Design the wheel that takes power from a pool robot's rubber track and turns a scrubbing roller.

Datum: wheel axis; z = 0 at the track's inner edge, outward positive.
- Track: pitch radius 34.9 mm here, belt's inner face at 32.6. Its inner teeth are 5 deep, taper from 5.8 to 3.4 wide, and pass 20 to a turn. They stop at z = 35.7; beyond, the belt is plain.
- Shaft end: hexagon, 20 across flats at its tip (z = 33), drafted to 20.4 at a shoulder at z = 18; a 4.2 mm screw enters its end.
- Keep free: a fixed collar of radius 17.2 up to z = 5.4, and a bushing of radius 14.5 up to z = 17.7.
- A snap-on cover, 64 across, sits at z = 39. Its four 8 mm wide arms have their outer faces at radius 22, and two catch behind a 3 mm wall at z = 29.
- Loads: 2.6 N m with the roller blocked, 105 N radial; 47 rpm, in sandy water.
- 80,000 a year.

Sand and water rule out grease, and the lugs rub on the belt's teeth, so the wheel is injection moulded in acetal.

- Twenty lugs, 2 to 3 mm thick, stand on a rim of radius 27. The belt's teeth reach in to 27.6, so they don't bottom, and grit has somewhere to go. The lugs' feet lie inside the rim, at radius 25.8 by the flange; their draft brings them out to 26.2 at z = 1, still 0.4 mm deep. Started 0.5 mm farther out, each foot would stand up to 0.08 mm clear of the rim from z = 1 to about 5, a slit too thin to mould.
- A flange at z = 36 to 39 carries the belt's plain band and ends the lugs.
- A 3 mm web at z = 29 joins rim and hub. Inboard of it the rim is hollow but for the hub, which begins beyond the bushing, so collar and bushing stay free.
- The hub starts at the shaft's shoulder, z = 18. Its hexagon socket is 20.1 across flats at the bottom and follows the shaft's draft, so the flats carry the 2.6 N m and the screw only holds the wheel on.
- Four windows, 9 mm wide and ending at radius 22, let the cover's arms through to the web.
- The gate lies on the outer face, hidden under the cover.

CAD program (FreeCAD, mm):

```python
"""Rear wheel."""

import math
import FreeCAD as App
import Part
from FreeCAD import Vector

WALL = 3
SLOPE = math.tan(math.radians(0.75))  # usual draft
FRONT_GROOVES, REAR_GROOVES = 40, 20
FRONT_PITCH_R = 69.8
REAR_PITCH_R = FRONT_PITCH_R * REAR_GROOVES / FRONT_GROOVES
BELT_IN = 2.3
REAR_R = REAR_PITCH_R - BELT_IN
WHEEL_W, FLANGE_AT = 39, 36
REAR_WEB = 29
REAR_WINDOW_R = 22
REAR_HEX = 20
REAR_HEX_AT = 18
S42 = (4.2, 3.4, 4.6, 9)


def polar(r, angle):
    return r * math.cos(math.radians(angle)), r * math.sin(math.radians(angle))


def outline(points, z, grow=0.0):
    """A closed line of straights at height z through counterclockwise (x, y), moved outward by grow."""
    spots = [Vector(x, y, z) for x, y in points]
    corners = []
    for k, spot in enumerate(spots):
        a = (spot - spots[k - 1]).normalize()
        b = (spots[(k + 1) % len(spots)] - spot).normalize()
        out = Vector(a.y + b.y, -a.x - b.x, 0).normalize()
        corners.append(spot + out * (grow / math.cos(a.getAngle(b) / 2)))
    return Part.makePolygon(corners + corners[:1])


def hexagon(flats):
    return [polar(flats / math.sqrt(3), 60 * k) for k in range(6)]


def half_section(*points):
    """The sketch of a turned shape: (radius, z)."""
    corners = [Vector(r, 0, z) for r, z in points]
    return Part.Face(Part.makePolygon(corners + corners[:1]))


def drafted(points, root, tip, slope=SLOPE, grow=0.0):
    """An outline drawn from root to tip along Z; it shrinks on the way by slope."""
    wires = [outline(points, z, grow - slope * abs(z - root)) for z in (root, tip)]
    return Part.makeLoft(wires, True, True)


def around(shape, count, start=0.0):
    return [shape.rotated(Vector(0, 0, 0), Vector(0, 0, 1), start + 360 * k / count) for k in range(count)]


def wheel_rim(r, web):
    """Half section of a wheel's rim, flange and web; r is the track's inner face."""
    floor, inside = r - 5.6, r - 8.4
    return [(inside + 0.1, 1), (floor - 0.4, 1), (floor, FLANGE_AT), (r - 0.1, FLANGE_AT), (r - 0.1, WHEEL_W), (inside + 0.2, WHEEL_W), (inside, web + WALL)], inside


def wheel_lugs(r, count):
    """They start deep enough in the rim that their draft doesn't lift their feet out of it."""
    return around(drafted([(r - 7, -1.75), (r, -1.6), (r, 1.6), (r - 7, 1.75)], FLANGE_AT + 0.5, 1, 0.01, -0.2), count, 180 / count)


rim, inside = wheel_rim(REAR_R, REAR_WEB)
hub, top, seat = REAR_HEX / 2 + 3.7, REAR_WEB + WALL, FLANGE_AT - WALL

section = half_section(*rim, (hub, top), (hub - 0.2, FLANGE_AT), (S42[2] / 2, FLANGE_AT), (S42[2] / 2, REAR_HEX_AT), (hub - 0.2, REAR_HEX_AT), (hub, REAR_WEB), (inside - 0.25, REAR_WEB))
# turned from the middle of a lug, so that the seam stays off the rim's open floor
section = section.rotated(Vector(0, 0, 0), Vector(0, 0, 1), 180 / REAR_GROOVES)
wheel = section.revolve(Vector(0, 0, 0), Vector(0, 0, 1), 360)
wheel = wheel.cut(drafted(hexagon(REAR_HEX + 0.1), seat, REAR_HEX_AT - 1, -SLOPE))
wheel = wheel.multiFuse(wheel_lugs(REAR_R, REAR_GROOVES)).removeSplitter()
window = Part.makeBox(REAR_WINDOW_R - hub - 2, 9, WALL + 2, Vector(hub + 2, -4.5, REAR_WEB - 1))
wheel = wheel.cut(around(window, 4))

result = wheel
Part.show(result)
```
